- Job: carry a robot's battery between its two torso plates and tie the plates together.
- Pack: 70 x 34 x 19 mm, 88 g, on 2 mm foam. A strap 14 mm wide and 1.2 mm thick runs lengthwise round pack and shelf.
- Heights count from the hip axes; x from the robot's middle.
- Plates: inner faces 38 mm apart, each 2 mm thick, with 2.4 mm holes at x ±5.5, height 25.
- Below: servo tails reach height 30, their inner sides at x ±22. Above: servos begin at height 58.
- Wire grommets, 12.4 mm across, sit in both plates at x ±15.6, height 23.6.
- The robot falls several times a day. The pack must come out sideways.
- 400 a year.

Height decides this piece. Strap, sheet, foam, pack and strap again take 25.4 mm of the 28 mm between the servos. With the shelf's top at 34, the strap clears the tails below by 0.8 mm and the servos above by 1.9 mm, or 0.7 mm where its ends overlap on top.

It is laser-cut from 2 mm aluminium and folded twice, then anodised. The sheet is 2 mm because the fixing threads are cut straight into it, and an M2 thread then has one diameter of length. An M2x4 screw through the plate fills it.

The platform is 70 mm long, like the pack, so the strap lies flat round both ends. One tab folds down at each side to meet the plates, 38 mm over the two. The tabs are 18 mm wide, which leaves 0.4 mm to the grommets' rims, and 12.5 mm deep. The strap passes between them.

The part in CadQuery (millimetres):

```python
"""Battery shelf. The cross piece between the torso plates, upside down: the battery lies on z = 0."""

import cadquery as cq

FRAME = 2  # the frame, whose M2 threads are one diameter long
FRAME_BEND = 2 * FRAME
M2 = 2
DECK = 19
SHELF_H, SHELF_L, SHELF_TAB, SHELF_SCREW = 34, 70, (18, 12.5), (5.5, 25)


def pair(x, y):
    return [(x, y), (-x, y)]


flat, (width, depth) = DECK - FRAME_BEND, SHELF_TAB

shelf = cq.Workplane("XY").rect(SHELF_L, 2 * flat).extrude(FRAME).edges("|Z").fillet(2)

tabs = (
    cq.Workplane("YZ")
    .lineTo(flat, 0)
    .tangentArcPoint((DECK, FRAME_BEND), relative=False)
    .lineTo(DECK, depth)
    .lineTo(DECK - FRAME, depth)
    .lineTo(DECK - FRAME, FRAME_BEND)
    .tangentArcPoint((flat, FRAME), relative=False)
    .lineTo(0, FRAME)
    .close()
    .extrude(width / 2, both=True)
    .mirror("XZ", union=True)
    .edges("|Y and >Z")
    .fillet(2)
)

screws = (
    cq.Workplane("XZ")
    .pushPoints(pair(SHELF_SCREW[0], SHELF_H - SHELF_SCREW[1]))
    .circle(M2 / 2)
    .extrude(DECK + 1, both=True)
)

result = shelf.union(tabs).cut(screws)
```
